Behind a motor's twelve coils, flat copper links 1 mm thick join the wire ends, and they need an insulating carrier that can be filled with resin, a thixotropic epoxy. It rests on the coil formers' rear faces, the datum. Through these stand 24 wires of 1.7 mm, 3.2 mm high: twelve at radius 84.7 mm and twelve at 74.1 mm, each set 30° apart, the inner ones 16.2° clockwise from the outer, seen from behind. The links end in 4 mm eyes on these wires. An earthed iron bracket lies 5.8 mm behind the datum; its rim, at radius 90 mm, reaches 5.2 mm forward past the outer wires. The links carry 200 V and 14 A, and the part must withstand soldering and class F heat. One goes into each of 1,500 motors a year.

Flame-retardant PBT with 30 % glass insulates, and a two-plate mould makes the ring in one shot. But PBT lasts for years only up to some 140 °C, and class F means 155 °C. It also melts at about 225 °C, and the links' eyes lie on it while they are soldered, so an eye can sink into the floor. The plastic must change to PPS with 40 % glass, which lasts at 200 °C, melts at about 280 °C and doesn't feed a flame. An iron is hotter still: each joint must be made in two or three seconds, with no weight on the link. The ring is an open trough, 140.6 to 176.6 mm across and 4.1 mm high. Above the 1.8 mm floor are 2.3 mm, so a 1 mm link gets 1.3 mm of resin on top. The wires stand 0.4 mm above the links, enough to solder.

All 24 wires must enter at once. Their holes are 2.1 mm and open underneath into 3.4 mm funnels, which gather wires that lean.

A skirt reaches 5.5 mm forward outside the outer wires. It stands between them and the earthed rim, and reaches 0.3 mm past the rim's end. Walls are 1.3 mm at the root and 1.1 mm at the edge, with 1° of draft outside and 3.6° in the trough.

CAD program (CadQuery, mm):

```python
"""Connection ring. z = 0 is the datum, the coil formers' rear faces, and +z points backward, away from the coils."""

import math
import cadquery as cq

DRAFT = 1  # degrees, on the outside and on both faces of the skirt
CORE_DRAFT = 2  # degrees, reckoned over the ring's whole height; the trough is shallower, so its walls lean by 3.6
TEETH = 12
LAMINATIONS = 52
LAMINATION_T = 0.5
STACK = LAMINATIONS * LAMINATION_T
WIRE_PITCH = 1.8  # with room for the crossings from layer to layer; varnish fills the rest
LAYER_CORNERS = (32, 32, 32, 32, 19)  # quarter turns that advance, layer by layer
COIL_START = 80.5
COIL_R = 3  # centre line of the first layer at a corner
COIL_CORNER = 7.55  # from the tooth's middle to the centre of that corner
START_POST = (84.6, -3.5)  # the coil's start stands up behind the yoke; its finish runs straight out of the slot
CARRIER_D = (140.6, 176.6)
CARRIER_FLOOR = 1.8
CARRIER_WALL = 1.3
CARRIER_H = 4.1
CARRIER_SKIRT = 5.5  # stands between the posts and the rear bracket's spigot
POST_WAY = 2.1  # in the ring, which drops over all 24 posts at once
POST_FUNNEL = 3.4


def polar(radius, degrees):
    return radius * math.cos(math.radians(degrees)), radius * math.sin(math.radians(degrees))


def lean(height, degrees):
    """How far a drafted wall moves over its height."""
    return abs(height) * math.tan(math.radians(degrees))


def winding_corners():
    """Each quarter turn of a coil: its corner (x, y, z), its radius, and how far it advances along the tooth."""
    layers = []  # the layer of the side before and after each corner, and the advance
    for layer, count in enumerate(LAYER_CORNERS):
        layers += [(layer, layer, WIRE_PITCH / 4 * (1 if layer % 2 else -1))] * count
        if layer + 1 < len(LAYER_CORNERS):
            layers.append((layer, layer + 1, 0))
    corners, x = [], COIL_START
    for i, (before, after, advance) in enumerate(layers):
        way_y, way_z = ((-1, -1), (-1, 1), (1, 1), (1, -1))[i % 4]
        beside, over = (before, after) if i % 2 else (after, before)
        y = way_y * (COIL_CORNER + COIL_R + beside * WIRE_PITCH)
        z = way_z * (STACK / 2 + COIL_R + over * WIRE_PITCH)
        corners.append(((x + advance / 2, y, z), COIL_R + (3 * before + after) / 4 * WIRE_PITCH, advance))
        x += advance
    return corners


TOOTH_ANGLE = 360 / TEETH
LAST_CORNER = winding_corners()[-1]
FINISH_POST = (LAST_CORNER[0][0] + LAST_CORNER[2] / 2, LAST_CORNER[0][1])


def post(point, tooth):
    """A coil's post on that tooth, as radius and angle; the ring and its links are seen from the rear."""
    return math.hypot(*point), -math.degrees(math.atan2(point[1], point[0])) - tooth * TOOTH_ANGLE


RING_POSTS = [polar(*post(point, tooth)) for tooth in range(TEETH) for point in (START_POST, FINISH_POST)]


def trough_section():
    (inner, outer), slope = [d / 2 for d in CARRIER_D], lean(CARRIER_H, CORE_DRAFT)
    inner, outer = inner + CARRIER_WALL, outer - CARRIER_WALL
    return [(outer + slope, CARRIER_H), (outer, CARRIER_FLOOR), (inner, CARRIER_FLOOR), (inner - slope, CARRIER_H)]


(inner, outer), slope, skirt = [d / 2 for d in CARRIER_D], lean(CARRIER_H, DRAFT), lean(CARRIER_SKIRT, DRAFT)
under = [(inner, 0), (outer - CARRIER_WALL, 0), (outer - CARRIER_WALL + skirt, -CARRIER_SKIRT), (outer - skirt, -CARRIER_SKIRT), (outer, 0)]
underside = cq.Plane(origin=(0, 0, 0), xDir=(1, 0, 0), normal=(0, 0, -1))  # its y runs along -Y

ring = (
    cq.Workplane("XZ")
    .polyline([*under, (outer - slope, CARRIER_H), *trough_section(), (inner + slope, CARRIER_H)])
    .close()
    .revolve(360, (0, 0, 0), (0, 1, 0))
    .copyWorkplane(cq.Workplane(underside))
    .pushPoints([(x, -y) for x, y in RING_POSTS])
    .cskHole(POST_WAY, POST_FUNNEL, 90)
)

result = ring
```
